- Turns a drone's rotor shaft and holds it down against the propeller's lift.
- Datum: rotor axis; depths measured down from the lower face of the bush above; mm.
- Shaft: enters from above; its foot is knurled, 1.8 diameter, from depth 0.2 to 3.9, and 1.96 above that. The gear goes on last, from below, and sets the end float.
- Bush: 4 outside, 2 bore.
- Pinion: PA6, 12 teeth, module 0.3, 20°, profile shift +0.3, axis 12.3 away, depth 0.5 to 3.3.
- Two screw heads, 2.7 wide, lie above the gear, 6.7 either side of the axis. They are driven from below once the gear is on.
- Torque up to 6.7 mN·m at up to 5,500 rpm; lift 0.45 N.
- Chamber: radius 11.6, floor at depth 4.6.
- Cooling air must pass. Make 800,000 a year.

The 12.3 mm centres and the 12-tooth pinion leave room for 70 teeth, a ratio of 5.83. A profile shift of −0.3 answers the pinion's +0.3. The tips measure 21.4 mm across, inside the chamber.

Acetal slides well on the bronze bush and on the PA6 pinion. At 6.7 mN·m the teeth carry 6.7 / 10.5 = 0.64 N, so a 2 mm face is ample, and the web behind it can be 0.8 mm.

Six 4.6 mm holes lie on the 6.7 mm radius of the screws. Two of them let the driver through, and all six pass air and save weight.

The 4.4 mm hub bears on the bush and grips the knurl over 3 mm with 0.06 mm of interference. Its bore widens at the top to clear the thicker shaft, so the shaft's shoulder doesn't stop the gear before a shim sets the float.

The model, in CadQuery:

```python
"""Gear. The rotor axis is z, pointing up; the bush's lower face, from which the brief measures depths down, lies at z = 16.3."""

import math
import cadquery as cq

DRAFT = 1.0
PLATE_Z = 16.5
POD_SCREW_R = 6.7
MODULE = 0.3
GEAR_TEETH = 70
SHIFT = 0.3
DEDENDUM = 1.4
GEAR_BACKLASH = 0.06
GEAR_Z, GEAR_W, GEAR_WEB, GEAR_RIM_R, GEAR_HOLES, GEAR_HOLE_D, HUB_D = 13.3, 2.0, 0.8, 9.1, 6, 4.6, 4.4
BUSH_PROUD = 0.2
SHAFT_Z = 12.4
KNURL_D = 1.8
PRESS = 0.06
FLOAT, FLOAT_ROOM = 0.1, 0.5  # end float at each bush, set with a shim as the gear is pressed on last; how much further the gear could go


def polar(r, angle):
    return r * math.cos(math.radians(angle)), r * math.sin(math.radians(angle))


def lean(height, draft=DRAFT):
    return height * math.tan(math.radians(draft))


def turned(profile):
    """The profile (radius, z), revolved about the z axis."""
    return cq.Workplane("XZ").polyline(profile).close().revolve(360, (0, 0), (0, 1))


def toothed(teeth, shift, backlash, z, width):
    """A 20 degree involute wheel with a tooth on +x, thinned by its share of the backlash."""
    pitch = MODULE * teeth / 2
    base, tip, root = pitch * math.cos(math.radians(20)), pitch + MODULE * (1 + shift), pitch - MODULE * (DEDENDUM - shift)
    involute = lambda r: math.tan(math.acos(min(base / r, 1))) - math.acos(min(base / r, 1))
    thick = MODULE * (math.pi / 2 + 2 * shift * math.tan(math.radians(20))) - backlash
    half = lambda r: math.degrees(thick / (2 * pitch) + involute(pitch) - involute(r))
    at = lambda r, side, k: polar(r, 360 * k / teeth + side * half(r))
    middle = (root + 1.4 * tip) / 2.4
    wheel = cq.Workplane("XY", origin=(0, 0, z)).moveTo(*at(root, -1, 0))
    for k in range(teeth):
        if k:
            wheel = wheel.lineTo(*at(root, -1, k))
        wheel = (
            wheel.threePointArc(at(middle, -1, k), at(tip, -1, k))
            .lineTo(*at(tip, 1, k))
            .threePointArc(at(middle, 1, k), at(root, 1, k))
        )
    return wheel.close().extrude(width)


web, hub_top, bore = GEAR_Z + (GEAR_W - GEAR_WEB) / 2, PLATE_Z - BUSH_PROUD - FLOAT, (KNURL_D - PRESS) / 2
gear_top, web_top = GEAR_Z + GEAR_W, web + GEAR_WEB
floor_r = GEAR_RIM_R - lean(web - GEAR_Z, 5)

lower_recess = turned([(0, GEAR_Z), (GEAR_RIM_R, GEAR_Z), (floor_r, web), (0, web)])
upper_recess = turned([(0, web_top), (floor_r, web_top), (GEAR_RIM_R, gear_top), (0, gear_top)])
hub = turned([
    (0, SHAFT_Z),
    (HUB_D / 2 - lean(web - SHAFT_Z), SHAFT_Z),
    (HUB_D / 2, web),
    (HUB_D / 2 - lean(hub_top - web), hub_top),
    (0, hub_top),
])
holes = (
    cq.Workplane("XY", origin=(0, 0, web))
    .polarArray(POD_SCREW_R, 90, 360, GEAR_HOLES)
    .circle(GEAR_HOLE_D / 2)
    .extrude(GEAR_WEB)
)
shaft_hole = turned([
    (0, SHAFT_Z),
    (bore, SHAFT_Z),
    (bore, hub_top - FLOAT_ROOM - 0.3),
    (bore + 0.2, hub_top - FLOAT_ROOM),
    (bore + 0.2, hub_top),
    (0, hub_top),
])

result = (
    toothed(GEAR_TEETH, -SHIFT, GEAR_BACKLASH, GEAR_Z, GEAR_W)
    .cut(lower_recess)
    .cut(upper_recess)
    .union(hub)
    .cut(holes)
    .cut(shaft_hole)
)
```
